Two of a quadcopter's four rotors turn clockwise seen from above, and this propeller is for them: 0.45 N each in hover from 4.9 mN m at about 4,900 rpm, and up to 6,600 rpm. Heights are from the top of the shaft's upper bush. The 3 mm shaft ends in a hexagon, 2.58 mm across flats, from 2 to 5 mm up, tapped M1.6 for a 4 mm screw with a 3.2 mm head. A motor housing beside the axis reaches to 0.5 mm below the datum, and the nearest rotor axis is 163 mm away, with 10 mm wanted between the discs. A 9.3 mm cap covers the screw; its two legs, up to 2.4 mm wide and 1 mm thick, have outer faces 4.16 mm from the axis and catch 4.8 mm below its rim. It will hit furniture. Make 100,000 a year.

A wide, slow disc needs the least power, so I take 144 mm, which leaves 19 mm to the next disc. Polypropylene bends on a hit where a stiffer plastic would chip.

Each blade is widest, 19 mm in plan, at 26 mm radius. Its angle falls from 22° at the root to 13° at the tip, because the tip moves faster. Thickness falls from 2.8 to 1.0 mm, and the edges are 0.8 mm so that they fill. Half of 0.8 N on each blade, acting some 42 mm beyond the root, is 17 N mm, a few MPa there. The blades' lowest edge passes about 1 mm above the datum, clear of the motor housing.

The hub is 10.8 mm across. Its hexagonal socket has 0.08 mm of play and takes the torque, so the screw only clamps. Two windows in the hub's floor let the cap's legs through to catch underneath, and notches in the rim let a fingernail lift the cap.

The model, in CadQuery:

```python
"""Propeller A. The top of the shaft's upper bush is at z = 47."""

import math
import cadquery as cq

WALL = 1.0
TOWER_TOP = 47
SHAFT_D = 3
SHAFT_HEX = 2.6
HEX_Z = 49
SHAFT_TOP = 52
PROP_D = 144
HUB_D = 10.8
HUB_FOOT = 49.5
HUB_TOP = 54.3
NECK_D = 5.4
CAP_SEAT = 8.8
NECK_FOOT = TOWER_TOP + 0.3  # 0.3 of the rotor's 0.45 of end float; the rest is under the shaft's lower bush
LEG_Y = 4.2
LEG_WIDE = 2.4
PRY_NOTCH = (3, 0.6)
BLADE = [(3, 3.7, 52, 22, 2.8), (8, 5.0, 52, 21, 1.7), (14, 6.9, 51.8, 20, 1.4), (20, 8.8, 51.6, 19, 1.3), (26, 9.6, 51.5, 18, 1.3),
         (34, 9.1, 51.5, 17, 1.2), (44, 8.0, 51.7, 16, 1.15), (54, 6.9, 52, 15, 1.1), (63, 5.9, 52.25, 14, 1.05), (69, 5.3, 52.4, 13.4, 1.0),
         (PROP_D / 2 + 0.5, 4.9, 52.5, 13, 1.0)]  # radius, half chord in plan, height, angle, thickness
BLADE_CAMBER, BLADE_CORNER = 0.05, 2
BLADE_EDGE = 0.8  # blunt enough to fill


def polar(r, angle, about=(0, 0)):
    return about[0] + r * math.cos(math.radians(angle)), about[1] + r * math.sin(math.radians(angle))


def tangent_heading(a, b):
    """Where the tangent from one circle (x, y, r) to the next faces."""
    return math.degrees(math.atan2(b[1] - a[1], b[0] - a[0]) - math.acos((a[2] - b[2]) / math.dist(a[:2], b[:2])))


def turned(points):
    """A profile of (radius, height), revolved about an upright axis."""
    return cq.Workplane("XZ").polyline(points).close().revolve(360, (0, 0), (0, 1))


PROP_SCREW = (1.6, 4)


def blade_line(row, hand, lift):
    """Trailing edge, middle and leading edge of the camber line, as (y, z); hand 1 turns anticlockwise seen from above."""
    r, half, z, angle, thick = row
    rise = half * math.tan(math.radians(angle))
    return [(-hand * half, z - rise + lift * BLADE_EDGE / 2), (0, z + 2 * half * BLADE_CAMBER + lift * thick / 2), (hand * half, z + rise + lift * BLADE_EDGE / 2)]


def propeller(hand):
    sections = []
    for row in BLADE:
        top, under = blade_line(row, hand, 1), blade_line(row, hand, -1)
        section = (
            cq.Workplane("YZ", origin=(row[0], 0, 0))
            .moveTo(*under[0])
            .threePointArc(under[1], under[2])
            .lineTo(*top[2])
            .threePointArc(top[1], top[0])
            .close()
        )
        sections.append(section.val())
    blade = cq.Workplane(obj=cq.Solid.makeLoft(sections))

    # rounds the tip
    shoulder_x, corner_x = PROP_D / 2 - 20, PROP_D / 2 - BLADE_CORNER
    heading = tangent_heading((shoulder_x, -13, 1), (corner_x, -2.9, BLADE_CORNER))
    low, high = (corner_x, -2.9), (corner_x, 2.9)
    plan = (
        cq.Workplane("XY", origin=(0, 0, 45))
        .moveTo(0, -15)
        .lineTo(*polar(1, heading, (shoulder_x, -13)))
        .lineTo(*polar(BLADE_CORNER, heading, low))
        .threePointArc(polar(BLADE_CORNER, heading / 2, low), polar(BLADE_CORNER, 0, low))
        .lineTo(*polar(BLADE_CORNER, 0, high))
        .threePointArc(polar(BLADE_CORNER, -heading / 2, high), polar(BLADE_CORNER, -heading, high))
        .lineTo(*polar(1, -heading, (shoulder_x, 13)))
        .lineTo(0, 15)
        .close()
        .extrude(13)
    )
    blade = blade.intersect(plan)

    r, seat = HUB_D / 2, SHAFT_TOP + WALL
    part = turned([(0, NECK_FOOT), (NECK_D / 2, NECK_FOOT), (NECK_D / 2 + 0.05, HUB_FOOT), (r - 0.6, HUB_FOOT), (r - 0.07, HUB_FOOT + 0.6), (r, BLADE[0][2]), (r - 0.07, HUB_TOP - 0.4), (r - 0.4, HUB_TOP), (0, HUB_TOP)])
    part = part.union(blade).union(blade.rotate((0, 0, 0), (0, 0, 1), 180))

    # seat of the cap, with a flat and a window for each leg and a notch for a nail
    wall, floor, sill = CAP_SEAT / 2, HUB_FOOT + WALL, HUB_TOP - PRY_NOTCH[1]
    part = part.cut(turned([(0, seat), (2.45, seat), (2.5, floor), (wall - 0.02, floor), (wall + 0.04, HUB_TOP - 0.3), (wall + 0.15, HUB_TOP), (wall + 0.15, HUB_TOP + 1), (0, HUB_TOP + 1)]))
    inset = (sill - floor) * math.tan(math.radians(0.6))
    for s in (1, -1):
        flat = (
            cq.Workplane("XY", origin=(0, s * (LEG_Y + 0.4), floor))
            .rect(PRY_NOTCH[0] + 0.4, 0.8)
            .workplane(offset=sill - floor)
            .rect(PRY_NOTCH[0] + 0.4 - 2 * inset, 0.8 - 2 * inset)
            .loft(ruled=True)
        )
        notch = (
            cq.Workplane("XY", origin=(0, s * wall, sill))
            .rect(PRY_NOTCH[0], 4)
            .extrude(HUB_TOP + 1 - sill)
        )
        window = (
            cq.Workplane("XY", origin=(0, s * (LEG_Y - 0.7), HUB_FOOT - 0.5))
            .rect(LEG_WIDE - 0.3, 1.4)
            .extrude(floor - HUB_FOOT + 0.5)
        )
        part = part.union(flat).cut(notch).cut(window)

    bore = SHAFT_D / 2 + 0.05
    part = part.cut(turned([(0, NECK_FOOT), (bore + 0.25, NECK_FOOT), (bore, NECK_FOOT + 0.3), (bore, HEX_Z + 0.1), (SHAFT_HEX / 2, HEX_Z + 0.5), (0, HEX_Z + 0.5)]))
    hexagon = (
        cq.Workplane("XY", origin=(0, 0, HEX_Z))
        .polygon(6, (SHAFT_HEX + 0.06) / math.cos(math.radians(30)))
        .extrude(SHAFT_TOP - HEX_Z)
    )
    screw = (
        cq.Workplane("XY", origin=(0, 0, SHAFT_TOP - 1))
        .circle((PROP_SCREW[0] + 0.2) / 2)
        .extrude(HUB_TOP - SHAFT_TOP + 1)
    )
    return part.cut(hexagon).cut(screw)


result = propeller(-1)
```
